Bottom of an 80 kg control cabinet that travels on a robot carriage and brakes at 4 m/s². It closes the cabinet below and gives the door's seal something to press on.

Datum: middle of the cabinet's front plane, at its underside.
- It goes inside folded sheet walls: 614 between the sides, back wall's inner face 466 behind the front, inside corner radius 2. Front rims leave an opening 574 wide.
- The door's lower edge is 52 up. Its seal lands on the front plane between 56 and 62.
- The carriage below has M8 threads at x ±246, 148 and 358 behind the front.
- Cables lie along it inside.
- It must keep out grinding dust.

Build rate: 150 cabinets a year, one each.

A flat bottom and an upright sill do the two jobs, so this is one laser-cut sheet of 2 mm DC01 with a single bend. It is welded into the walls and powder-coated with them.

The sill's outer face lies in the front plane, level with the rims, so the seal runs round on one surface. It is 70 high, which leaves 8 mm above the seal. Its length is 573.2, a gap of 0.4 mm at each rim that the weld closes.

The bottom is 614 wide and touches both walls. Its four corners have a radius of 3 to clear the walls' bends. Four 9 mm holes take the M8 screws. Braking pushes with 80 × 4 = 320 N, which the clamped sheet passes on easily.

Beside the sill the bottom comes forward to 2 mm behind the front plane, where it meets the rims. With a straight front edge it would end where the bend begins, 4 mm behind that plane. The rims are only 2 mm thick, so a slot 2 mm wide and about 20 mm long would let dust in at each front corner. A slit 0.4 mm wide and 2 mm deep parts the bottom from each end of the bend, and the weld closes that too.

CAD program (CadQuery, mm):

```python
"""Cabinet floor."""

import cadquery as cq

SHEET_GAP = 0.4  # between two flanges at a corner
CLEAR = 9  # for M8
CABINET_W = 618
CABINET_D = 468
CASE_T = 2
RETURN = 22
SILL = 70

w, t = CABINET_W / 2, CASE_T

front = [(t - w, t), (RETURN - w, t), (RETURN - w, 2 * t), (w - RETURN, 2 * t), (w - RETURN, t), (w - t, t)]  # it meets the rims beside the sill
floor = (
    cq.Workplane("XY")
    .polyline([*front, (w - t, CABINET_D - t), (t - w, CABINET_D - t)])
    .close()
    .extrude(t)
    .edges("|Z and (<X or >X)")
    .fillet(3)
)

sill = (
    cq.Workplane("YZ")
    .moveTo(3 * t, 0)
    .lineTo(2 * t, 0)
    .tangentArcPoint((0, 2 * t), relative=False)
    .lineTo(0, SILL)
    .lineTo(t, SILL)
    .lineTo(t, 2 * t)
    .tangentArcPoint((2 * t, t), relative=False)
    .lineTo(3 * t, t)
    .close()
    .extrude(w - RETURN - SHEET_GAP, both=True)
)

holes = (
    cq.Workplane("XY", origin=(0, 253, 0))
    .rarray(492, 210, 2, 2)
    .circle(CLEAR / 2)
    .extrude(t)
)

result = floor.union(sill).cut(holes)
```
